An ultrasonic atomizer works in a shallow basin that hangs inside a tank, under its lid. Four of your rods hang it there, and the liquid must stand evenly over the atomizer's discs.

Heights are from the basin's inner floor. The atomizer's flange lies on it, 0.8 mm thick, with a slot 7.5 x 5 mm at each rod. The lid's underside is at 118 mm. M4 x 16 screws come down through the 10 mm lid, and M4 x 12 screws come up through the 2 mm basin and the flange.

The atomizer's body begins 6.9 mm from the rod's axis. Basin, liquid and atomizer weigh about 20 N together. Everything is in constant mist of dilute peroxide or hypochlorous acid, and at work the liquid stands 57 mm deep in the basin, round the rods' lower ends. We use 1,200 rods a year.

Four equal lengths make the basin hang level, so length is what counts: 118 − 0.8 = 117.2 mm between faced ends. The lower end presses the atomizer's flange onto the basin's floor, so the same four screws hold both.

Strength hardly matters at 5 N a rod. The diameter follows from the ends: 10 mm, or 9 mm inside the chamfer, spans the 7.5 x 5 mm slot, and still stays 1.9 mm clear of the atomizer's body.

Round 316 bar stands the liquid and its mist better than plated steel, whose threads would soon rust. It is sawn, faced, chamfered 0.5 mm and passivated. Both ends have M4 threads 12 mm deep; the screws use 6 mm above and 9 mm below. With both ends alike it fits either way up.

CAD program (OpenSCAD, mm):

```openscad
// Basin rod. Its lower end is z = 0, 0.8 above the basin's inner floor; BASIN_Z (that floor) and TRAY_Z are heights on the whole machine.

$fn = 96;

PITCH = 0.7;  // M4
THREAD_DEPTH = 12;  // blind holes
DRILL_PAST = 4;  // core hole beyond the thread
EDGE = 0.5;  // chamfer of turned ends and lead-ins
DECK_T = 3;
TRAY_Z = 356;
TRAY_TOP = TRAY_Z + DECK_T;
PAN_T = 2;
TANK_PAD_SQUEEZED = 8;
TANK_Z = TRAY_TOP + PAN_T + TANK_PAD_SQUEEZED;
TANK_H = 354;
TANK_TOP = TANK_Z + TANK_H;
RIVET_NUT_HEAD = 1;
LID_Z = TANK_TOP + RIVET_NUT_HEAD;
STAY_D = 10;
BASIN_Z = 606;
ATOMIZER_FLANGE = [140.8, 84.6, 0.8];
BASIN_ROD_Z = BASIN_Z + ATOMIZER_FLANGE[2];
eps = 0.01;

// A solid of revolution about z, from [radius, z] corners.
module turned(outline) {
    rotate_extrude() polygon(outline);
}

// A tapped hole from z = 0 down, with its core hole and the drill's point.
module blind_thread(size) {
    core = (size - PITCH) / 2;
    end = THREAD_DEPTH + DRILL_PAST;
    turned([
        [0, eps], [size / 2, eps], [size / 2, -THREAD_DEPTH],
        [core, -THREAD_DEPTH], [core, -end], [0, -end - core / tan(59)]
    ]);
}

// A round rod with chamfered ends and a thread at both ends.
module spacer(d, length, thread) {
    r = d / 2;
    difference() {
        turned([
            [0, 0], [r - EDGE, 0], [r, EDGE],
            [r, length - EDGE], [r - EDGE, length], [0, length]
        ]);
        translate([0, 0, length]) blind_thread(thread);
        rotate([180, 0, 0]) blind_thread(thread);
    }
}

spacer(STAY_D, LID_Z - BASIN_ROD_Z, 4);
```
